- Folding arm of a toy quadcopter: carries one geared rotor and clicks open and shut. 400,000 a year.
- Datum: hinge axis at the arm's mid-height; x toward the rotor, z up, mm.
- Hinge post: 6.0 across at z -4.3, 5.7 at z 4.7. The body's bosses face the eye at z -4.3 and 4.45. The body's window is z ±4.5; its end walls stop the arm 5.5 from its centre line.
- Two fixed lugs, tips at z 1.8, sweep past at radius 7.6 to 9.7 behind the hinge. Passing them should take about 0.16 N m.
- Rotor axis x 47.5; lift 0.65 N. Gear 16.6 across, z 5.6 to 7.6.
- Motor 8.5 × 20, upright at x 38.05, top z 5.1. Its carrier, 21.3 across, enters from below, top z 3.47.
- Cap seats at z 6.2, screws 9.9 either side of the rotor axis.
- A cover closes the underside, screws at x 30.4 and 55.8.
- Four 0.9 wires run to the hinge.
- Folded, another pod's axis is 25.0 away.

Motor, carrier and wires all go in from below, so the arm is an open channel that draws from its mould without slides. It is ABS with 1.1 mm walls, 1.0 mm beside the motor. The beam is 11 by 8.6 mm, which fits the window with 0.2 mm above and below. Crossed ribs stiffen it against twist.

The pod is 23.8 mm across, so two folded pods clear by 1.2 mm.

No separate spring is needed for the click. The eye is a ring 1.6 mm thick, and an arc-shaped slot of 220° frees its back half as a leaf. The leaf carries a tooth 1.2 mm high with 50° flanks, which the lugs bend down by 0.9 mm. At an estimated 9 N/mm that gives the 0.16 N m, still to be tested.

Two ribs tie the hub to the beam. Lift makes 0.65 × 42 = 27 N mm there, about 3 MPa in the ribs alone. The bosses for the cap's screws are cut back to a 17.2 mm circle to clear the gear.

CAD program (CadQuery, mm):

```python
"""Arm."""

import math
import cadquery as cq

DRAFT, RIB_DRAFT = 1.0, 0.6
PILOT_D = 1.35
BOSS_D = 3.8
ARM_L = 47.5
POST_D = 6.0
POST_PLAY = 0.2
EYE_R, HUB_D = 9.9, 8.6
EYE_RING = (-0.1, 1.5)
BEAM_X, BEAM_W, BEAM_H = 8.2, 11, 8.6
BLOCK_X, BLOCK_W, BLOCK_LOW = 26.3, 12.8, -5.6
POD_D, POD_BORE, POD_NECK = 23.8, 21.6, 20.4
POD_LOW, POD_LEDGE, POD_TOP = -7.5, 3.5, 6.2
ARM_WALL = 1.1
LEAF_SLOT_R, LEAF_SLOT_W, LEAF_ARC = 4.8, 1.2, 220
TOOTH_R, TOOTH_H, TOOTH_CREST, TOOTH_FLANK = (7.6, 9.7), 1.2, 0.3, 50
BRACES = [13.9, 22.7]
COVER_SCREWS = [(BLOCK_X + 4.1, BLOCK_LOW), (ARM_L + 8.3, -9.0)]  # x, and the height of the head's seat
MODULE = 0.3
PINION_TEETH = 9
GEAR_TEETH = 54
CENTRES = MODULE * (PINION_TEETH + GEAR_TEETH) / 2
MOTOR_X = ARM_L - CENTRES
MOTOR_FACE = 5.1
PINION_D = 3.45
GEAR_Z = 5.6
CAP_SCREW_R = 9.9
CAP_BOSS_D = 3.6
CAP_BOSS_LOW = 0.4
GEAR_ROOM_D = 17.2


def slope(angle):
    return math.tan(math.radians(angle))


def polar(r, angle):
    return r * math.cos(math.radians(angle)), r * math.sin(math.radians(angle))


def peg(d, z0, z1, draft=RIB_DRAFT):
    """A boss or hole along z: d across at z0, narrowing by its draft toward z1."""
    base, h = cq.Plane((0, 0, z0), (0.8, 0.6, 0), (0, 0, z1 - z0)), abs(z1 - z0)
    if draft:
        solid = cq.Solid.makeCone(d / 2, d / 2 - h * slope(draft), h)
    else:
        solid = cq.Solid.makeCylinder(d / 2, h)
    return cq.Workplane(obj=solid.moved(cq.Location(base)))


def rib(x, y, z0, z1, draft=RIB_DRAFT):
    """A rib or pocket along z: x and y give its sides at z0, and it narrows by its draft toward z1."""
    (x0, x1), (y0, y1) = (v if isinstance(v, tuple) else (-v / 2, v / 2) for v in (x, y))
    t = abs(z1 - z0) * slope(draft)
    return (
        cq.Workplane("XY", origin=((x0 + x1) / 2, (y0 + y1) / 2, z0))
        .rect(x1 - x0, y1 - y0)
        .workplane(offset=z1 - z0)
        .rect(x1 - x0 - 2 * t, y1 - y0 - 2 * t)
        .loft(ruled=True)
    )


top, (ring_low, ring_top) = BEAM_H / 2, EYE_RING
heel = ARM_WALL - top + 0.1

arm = (
    rib((BEAM_X, BLOCK_X + 1), BEAM_W, -top, top, DRAFT)
    .union(rib((BLOCK_X, ARM_L), BLOCK_W, BLOCK_LOW, POD_TOP))
    .edges("|X")
    .filter(lambda e: e.Center().z > 0 and abs(e.Center().y) > 5)
    .fillet(0.6)
    .union(peg(POD_D, POD_LOW, POD_TOP).translate((ARM_L, 0, 0)))
)
for side in (-1, 1):  # beads where the block meets the pod
    arm = arm.union(peg(2.6, BLOCK_LOW, POD_TOP).translate((MOTOR_X - 0.2, side * (BLOCK_W - 0.8) / 2, 0)))

# the eye: a thin ring on a hub, tied to the beam by two ribs; a slot frees its back half, which bears the detent's tooth
slot_in, slot_out = LEAF_SLOT_R - LEAF_SLOT_W / 2, LEAF_SLOT_R + LEAF_SLOT_W / 2
slot_start, slot_end = 180 - LEAF_ARC / 2, 180 + LEAF_ARC / 2
leaf_slot = (
    cq.Workplane("XY", origin=(0, 0, ring_low))
    .moveTo(*polar(slot_out, slot_start))
    .threePointArc((-slot_out, 0), polar(slot_out, slot_end))
    .tangentArcPoint(polar(slot_in, slot_end), relative=False)
    .threePointArc((-slot_in, 0), polar(slot_in, slot_start))
    .tangentArcPoint(polar(slot_out, slot_start), relative=False)
    .close()
    .extrude(ring_top - ring_low)
)
tooth_foot = TOOTH_CREST / 2 + TOOTH_H / slope(TOOTH_FLANK)
tooth = (
    cq.Workplane("YZ", origin=(-TOOTH_R[1], 0, 0))
    .polyline([
        (-tooth_foot, ring_top),
        (tooth_foot, ring_top),
        (TOOTH_CREST / 2, ring_top + TOOTH_H),
        (-TOOTH_CREST / 2, ring_top + TOOTH_H),
    ])
    .close()
    .extrude(TOOTH_R[1] - TOOTH_R[0])
)
arm = (
    arm.union(peg(2 * EYE_R, ring_low, ring_top, 0))
    .cut(leaf_slot)
    .union(tooth)
    .union(peg(HUB_D, ring_low, heel))
    .union(peg(HUB_D, ring_low, top))
)
for y in (-2.8, 2.8):
    arm = arm.union(rib((1.5, BEAM_X + 0.6), 1.6, ring_low, top).translate((0, y, 0)))

# rooms for the wires, the motor and the carrier, all open below
arm = (
    arm.cut(rib((BEAM_X + ARM_WALL, BLOCK_X + 2), BEAM_W - 2 * ARM_WALL, BLOCK_LOW, top - ARM_WALL))
    .cut(rib((BEAM_X - 1, BEAM_X + 2), BEAM_W - 2 * ARM_WALL - 0.1, -top, ring_low))
    .cut(rib((BLOCK_X + ARM_WALL, ARM_L - 5), BLOCK_W - 2, POD_LOW, MOTOR_FACE + 0.05))
    .cut(peg(2 * EYE_R + 0.3, -top, heel, 0))
    .cut(peg(POST_D + POST_PLAY - 0.04, heel, top, DRAFT))
    .cut(peg(POD_BORE, POD_LOW, POD_LEDGE).translate((ARM_L, 0, 0)))
    .cut(peg(POD_NECK, POD_TOP, POD_LEDGE, 0).translate((ARM_L, 0, 0)))
    .cut(peg(PINION_D + 1, POD_TOP, MOTOR_FACE, 0).translate((MOTOR_X, 0, 0)))
)

# crossed ribs against twist
for x in BRACES:
    for angle in (45, 135):
        brace = rib(12.6, 1.15, top - ARM_WALL, ring_low + 0.1)
        arm = arm.union(brace.rotate((0, 0, 0), (0, 0, 1), angle).translate((x, 0, 0)))

# bosses for the cap's screws, cut back beside the gear
for y in (CAP_SCREW_R, -CAP_SCREW_R):
    arm = (
        arm.union(peg(CAP_BOSS_D, POD_TOP, POD_LEDGE, 0).translate((ARM_L, y, 0)))
        .union(peg(CAP_BOSS_D, POD_LEDGE, CAP_BOSS_LOW).translate((ARM_L, y, 0)))
        .cut(peg(PILOT_D, POD_TOP, CAP_BOSS_LOW, 0).translate((ARM_L, y, 0)))
    )
arm = arm.cut(peg(GEAR_ROOM_D, POD_TOP, GEAR_Z - 0.5, 0).translate((ARM_L, 0, 0)))

# bosses for the cover's screws
block_screw, pod_screw = ((x, 0, 0) for x, _ in COVER_SCREWS)
arm = (
    arm.union(peg(BOSS_D, MOTOR_FACE + 0.3, BLOCK_LOW + ARM_WALL).translate(block_screw))
    .cut(peg(PILOT_D + 0.1, BLOCK_LOW + ARM_WALL, MOTOR_FACE - 0.1, DRAFT).translate(block_screw))
    .union(peg(BOSS_D + 0.2, POD_LEDGE, POD_LOW).translate(pod_screw))
    .union(rib((0, 2.9), BOSS_D - 0.2, POD_LEDGE, POD_LOW).translate(pod_screw))
    .cut(peg(PILOT_D, POD_LOW, POD_LEDGE - 2, 0).translate(pod_screw))
)

result = arm
```
